Two cross shafts in a robot's wrist each run in a flanged bearing holder. One holder is also the pivot on which the hand tilts. The same piece must serve both places. Datum: the mounting face, z outward.
- Seat: a 72 mm bore, 20 mm deep behind the face; six M6 threads on an 86 mm circle.
- Shaft: 20 mm, in two 6004 bearings (20 × 42 × 12), at z = −20 to −8 and z = 26 to 38, with a 26 mm spacer tube between them. A gear hub begins at z = 38, and the gear's teeth, 135 mm across, at z = 47.
- As the pivot, it carries a 100 mm shaft seal at z = 10 to 20 and a 100 mm bore bearing at z = 22 to 35, loaded with up to 8 kN.
- In the other place it stands in a recess 102 mm across.
- 1,200 a year.

The hand's bearing decides the outside: a plain drum 100 mm across and 38 mm long. It takes the seal and the bearing in one place, and enters the 102 mm recess in the other with 1 mm all round.

A spigot of 71.96 mm, 12 mm long, centres the drum. A 54 mm nose carries the inner bearing on behind it. At 8 kN, 28.5 mm out from the face, the joint sees 228 N m. That loads the worst of six M6 screws with about 4 × 228 / (6 × 0.086) = 1.8 kN, little for that size. The screws pass through the drum's full length, so their heads lie on its outer end.

Both 6004 seats are bored slightly tight from their own ends, with a 36 mm bore between them that clears the spacer. C45 bar is turned, then drilled in a jig.

The part in FreeCAD (millimetres):

```python
"""Trunnion. Its mounting face lies at z = 66 here: add 66 to each z of the brief."""

import math
import FreeCAD as App
import Part
from FreeCAD import Vector

Z = Vector(0, 0, 1)
CLEAR = {3: 3.4, 4: 4.5, 5: 5.5, 6: 6.6, 8: 9, 10: 11, 12: 13.5, 16: 17.5, 20: 22}
PRESS = -0.03
SEAT_6004 = (42 + PRESS / 2) / 2


def polar(r, angle):
    return r * math.cos(math.radians(angle)), r * math.sin(math.radians(angle))


def ring(d, count, start=0):
    return [polar(d / 2, start + 360 * k / count) for k in range(count)]


WRIST_LEFT = 66
TRUNNION_BOLTS = ring(86, 6, 30)
SIDE_FACE = 104


def turned(profile):
    """Revolves corners (radius, distance along axis)."""
    corners = [Vector(r, 0, z) for r, z in profile]
    face = Part.Face(Part.makePolygon(corners + corners[:1]))
    return face.revolve(Vector(0, 0, 0), Z, 360)


TRUNNION = [(21.5, 46), (27, 46), (27, 54), (35.5, 54), (35.98, 54.5), (35.98, WRIST_LEFT), (49.5, WRIST_LEFT), (50, WRIST_LEFT + 0.5), (50, SIDE_FACE - 1), (49.5, SIDE_FACE),
            (21.5, SIDE_FACE), (SEAT_6004, SIDE_FACE - 0.5), (SEAT_6004, 92), (18, 92), (18, 58), (SEAT_6004, 58), (SEAT_6004, 46.5)]


def make_trunnion():
    screws = [Part.makeCylinder(CLEAR[6] / 2, SIDE_FACE - WRIST_LEFT, Vector(x, y, WRIST_LEFT)) for x, y in TRUNNION_BOLTS]
    return turned(TRUNNION).cut(screws)


result = make_trunnion()
Part.show(result)
```
